The output of a micro linear servo: it turns a screw's rotation into push and pull on a wire rod. Datum: screw axis, at the part's mid-length; heights are from the axis.

- Screw: M1.4 x 0.3, nickel-plated steel, greased.
- Rails (acetal): tops at -0.8 mm, with a 2.1 mm channel between them.
- Cover: underside at +1.45 mm, 0.3 mm thick, with a slot 1.2 mm wide and 14 mm long.
- Motor cage: 1.55 mm to one side.
- End walls: 13.8 mm apart; 9 mm of travel is needed, with some overrun.
- Pushrods: 0.5 mm wire at +3.6, +5.1 or +6.6 mm, crossing the slot's direction at their bent ends.
- Contact spring: 0.05 mm thick, lying at -1.8 mm, with a slot 1.05 x 0.55 mm centred 0.75 mm towards the gear end.
- Load: 2 N along the screw at any rod.
- Made 200,000 times a year.

A rod 6.6 mm up tilts the part, and the thread shouldn't carry that. The body is 4.0 mm long and runs between rails and cover with 0.12 mm of play; at 2 N each end then carries about 2 x 6.6 / 4 = 3.3 N. The thread is tapped over size so that the guides touch first. The length also leaves 9.8 mm between the end walls.

PA6 slides well on acetal and on plated steel. It is moulded with the parting on the horn's middle plane, then drilled and tapped.

- Shoulders 2.8 mm wide clear the motor cage by 0.15 mm; the 1.9 mm foot runs in the channel.
- The horn is 1.0 mm thick and clears its slot by 0.1 mm a side; the body's edges meet rails and cover first, after about 2.5° of turning. At its 3.0 mm root, 2 N on a 5.2 mm lever gives 10.4 / 1.5 = 7 MPa.
- Three 0.6 mm holes take the wire.
- An oblong stud under the foot is staked over the spring and keeps it from twisting.

The part in OpenSCAD (millimetres):

```openscad
// Slider.

$fn = 96;

AXIS_H = 3.0;  // the screw's axis, above the base that the rails stand on; HOUSING_H and RAIL_H count from there too
HOUSING_H = 4.75;
RAIL_H = 2.2;  // the slider's shoulders run on the rails
COVER_T = 0.3;
THREAD_D = 1.4;
SLIDER_L = 4.0;
SLIDER_W = 2.8;
FOOT_W = 1.9;
GUIDE_PLAY = 0.12;
SLIDER_DROP = 1.8;  // axis to sole
SLIDER_H = HOUSING_H - COVER_T - RAIL_H - GUIDE_PLAY;
SHOULDER_Z = RAIL_H + GUIDE_PLAY / 2 - AXIS_H;
HORN_W = 3.0;
HORN_T = 1.0;
HORN_H = 7.8;
HORN_TIP_W = 2.1;
HORN_CROWN = 0.6;
HORN_ROOT = HOUSING_H - AXIS_H;
HORN_HOLE_D = 0.6;
HORN_HOLE_H = 3.6;
HORN_HOLE_PITCH = 1.5;
// one oblong stud
STUD_X = -0.75;
STUD_RUN = 0.5;
STUD_W = 0.5;
STUD_HEAD_W = 0.9;
STUD_HEAD_H = 0.3;
WIPER_T = 0.05;
eps = 0.01;

function stud_area(width) = STUD_RUN * width + PI * pow(width, 2) / 4;

STUD_PROUD = STUD_HEAD_H * stud_area(STUD_HEAD_W) / stud_area(STUD_W);  // what the stud stands out of the wiper before it is staked
staked = true;

module slot(run, width) {
    hull()
        for (x = [-run / 2, run / 2])
            translate([x, 0]) circle(d = width);
}

module foot_and_nut() {
    rotate([90, 0, 90])
        linear_extrude(SLIDER_L, center = true) {
            translate([-FOOT_W / 2, -SLIDER_DROP])
                square([FOOT_W, SHOULDER_Z + SLIDER_DROP + eps]);
            translate([-SLIDER_W / 2, SHOULDER_Z])
                square([SLIDER_W, SLIDER_H]);
        }
}

module horn() {
    crown_r = (pow(HORN_TIP_W / 2, 2) + pow(HORN_CROWN, 2)) / (2 * HORN_CROWN);
    crown_a = asin(HORN_TIP_W / 2 / crown_r);
    steps = 48;
    rotate([90, 0, 0])
        linear_extrude(HORN_T, center = true)
            difference() {
                polygon(concat(
                    [[-HORN_W / 2, HORN_ROOT], [-HORN_W / 2, 0], [HORN_W / 2, 0], [HORN_W / 2, HORN_ROOT]],
                    [for (i = [0 : steps])
                        let (a = crown_a * (1 - 2 * i / steps))
                        [crown_r * sin(a), HORN_H - crown_r + crown_r * cos(a)]]
                ));
                for (k = [0 : 2])
                    translate([0, HORN_HOLE_H + k * HORN_HOLE_PITCH])
                        circle(d = HORN_HOLE_D);
            }
}

// the wiper's stud and its head
module stud() {
    length = WIPER_T + (staked ? eps : STUD_PROUD);
    translate([STUD_X, 0, -SLIDER_DROP - length])
        linear_extrude(length + eps)
            slot(STUD_RUN, STUD_W);
    if (staked)
        translate([STUD_X, 0, -SLIDER_DROP - WIPER_T - STUD_HEAD_H])
            linear_extrude(STUD_HEAD_H)
                slot(STUD_RUN, STUD_HEAD_W);
}

difference() {
    union() {
        foot_and_nut();
        horn();
        stud();
    }
    rotate([0, 90, 0])
        cylinder(d = THREAD_D, h = SLIDER_L + 2 * eps, center = true);
}
```
